Design the long member of a folding drone arm; 40,000 a year. Datum: the hinge point, x outward along the arm, z up.

- Inner end: a cast root with a 38.3 mm bore from a shoulder at x 22 to its mouth at x 81; glue fills the gap. Two 4 mm pins enter it horizontally at x 50, one from each side.
- Outer end: a split clamp with a 38.1 mm bed, from x 534 to 637. M4 screws enter from both sides at x 547 and 599, z +7, to stop it turning.
- Leads run inside and rise through a 22 mm grommet at x 490. An 8 mm hose leaves downward at x 606, through a 13 mm hole in the clamp.

The rotor pulls up with 137 N at x 680. It works outdoors in spray mist. The maker can't produce composites, and weight matters.

Both neighbours fit round stock of 38.1 mm, so the choice left is material and wall. I take drawn 6061-T6 tube with a 1.5 mm wall, sawn to 618 mm (x 22 to 640), drilled and painted, but left bare from x 22 to 81 for the glue. It weighs 0.29 kg.

Bending is worst at the root's mouth: 137 N x 599 mm = 82 N m on 1,519 mm³, or 54 MPa. The 22 mm lead port weakens the top at x 490, but there the moment is only 26 N m; on about 800 mm³ that is 32 MPa nominal.

The 4.1 mm pin holes run horizontally through the axis, where lift causes no bending stress. The 4.2 mm holes for the clamp's screws lie just 7 mm above it. The hose hole is 16 mm, 3 mm wider than the clamp's, so the hose bears on the clamp and not on the tube's thin edge.

The model, in build123d:

```python
"""Front tube."""

import math
from build123d import *

LONG_ARM, SHORT_ARM = 680, 420  # hinge to motor
SWEEP = 24  # side arms, from the aircraft's crosswise axis
REAR_ROLL = 6  # the rear side motors lean forward
HINGE_LEAN = 0.4  # share of that lean in their hinges, so that these arms fold under the front ones
FRONT_SIDE, REAR_SIDE = (216, 166, 558), (197, -176, 448)  # hinges of the right arms
FRONT_CENTRE, REAR_CENTRE = (0, 268, 546), (0, -268, 498)
FRONT_FOLD, REAR_FOLD, CENTRE_FOLD = 120, 113, 65
TUBE_D, TUBE_WALL = 38.1, 1.5
TUBE_START, TUBE_SHORT_OF_MOTOR = 22, 40
CLOCK_X, CLOCK_PIN = 50, (4, 6)  # two pins clock the glued tube in its root
CLOCK_SCREWS = [(-133, 7), (-81, 7)]
WIRE_PORT, WIRE_PORT_D = -190, 22  # where the leads rise from the tube to the controller
HOSE_EXIT, HOSE_EXIT_D = -74, 13  # where a front arm's hose leaves it, downward


def tan(degrees):
    return math.tan(math.radians(degrees))


def cut(tools):
    add(tools, mode=Mode.SUBTRACT)


def outline(corners):
    """A face through corners (x, y) or (x, y, radius)."""
    with BuildSketch() as sketch:
        with BuildLine():
            Polyline(*[c[:2] for c in corners], close=True)
        make_face()
        for x, y, radius in (c for c in corners if c[2:] and c[2]):
            fillet(sketch.vertices().sort_by_distance((x, y, 0))[0], radius)
    return sketch.face()


def turned(profile, at=(0, 0), on=Plane.XY, arc=360):
    """A profile of (radius, height) or (radius, height, corner radius), revolved about the plane's normal."""
    with BuildPart() as body:
        revolve(Plane.XZ * outline(profile), Axis.Z, arc)
    return on.location * Pos(*at[:2]) * body.part


def peg(d, z0, z1, at=(0, 0), draft=0, on=Plane.XY):
    """A boss, pin or hole of diameter d at z0, narrowing by the draft toward z1."""
    return turned([(0, z0), (d / 2, z0), (d / 2 - abs(z1 - z0) * tan(draft), z1), (0, z1)], at, on)


def ring(bore, d, z0, z1, at=(0, 0), on=Plane.XY):
    return turned([(bore / 2, z0), (d / 2, z0), (d / 2, z1), (bore / 2, z1)], at, on)


ALONG_X = Plane.YZ  # sketch in (y, z), height along x
FRONT_VIEW = Plane.XZ  # sketch in (x, z), height along -y


def clock_frame(k):
    """In an arm's tube, z along the pins that clock it."""
    return TUBE[k].inverse() * JOINT[k] * Pos(CLOCK_X, 0) * Rot(90, 0, 0)


def arm_frame(hinge, heading):
    return Pos(*hinge) * Rot(0, 0, heading)


def left(point):
    return (-point[0], *point[1:])


ARMS = [
    (FRONT_CENTRE, 90, 90, SHORT_ARM, 0, 1, CENTRE_FOLD),
    (left(FRONT_SIDE), 180 - SWEEP, 180, LONG_ARM, 0, -1, FRONT_FOLD),
    (left(REAR_SIDE), 180 + SWEEP, 0, LONG_ARM, REAR_ROLL, 1, REAR_FOLD),
    (REAR_CENTRE, -90, 90, SHORT_ARM, 0, -1, CENTRE_FOLD),
    (REAR_SIDE, -SWEEP, 180, LONG_ARM, -REAR_ROLL, -1, REAR_FOLD),
    (FRONT_SIDE, SWEEP, 0, LONG_ARM, 0, 1, FRONT_FOLD)]
ARM = [arm_frame(a[0], a[1]) for a in ARMS]
JOINT = [frame * Rot(a[2] + HINGE_LEAN * a[4], 0, 0) for frame, a in zip(ARM, ARMS)]
TUBE = [frame * Rot(a[4], 0, 0) for frame, a in zip(ARM, ARMS)]
AERIAL_ARMS = (1, 5)
k = 5

arm = ARMS[k][3]
with BuildPart() as tube:
    add(ring(TUBE_D - 2 * TUBE_WALL, TUBE_D, TUBE_START, arm - TUBE_SHORT_OF_MOTOR, on=ALONG_X))
    cut(peg(WIRE_PORT_D, 0, 30, (arm + WIRE_PORT, 0)))
    cut([peg(4.2, -30, 30, (arm + x, z), on=FRONT_VIEW) for x, z in CLOCK_SCREWS])
    if k in AERIAL_ARMS:
        cut(peg(HOSE_EXIT_D + 3, 0, -30, (arm + HOSE_EXIT, 0)))
    cut(clock_frame(k) * peg(CLOCK_PIN[0] + 0.1, -30, 30))

result = tube.part
```
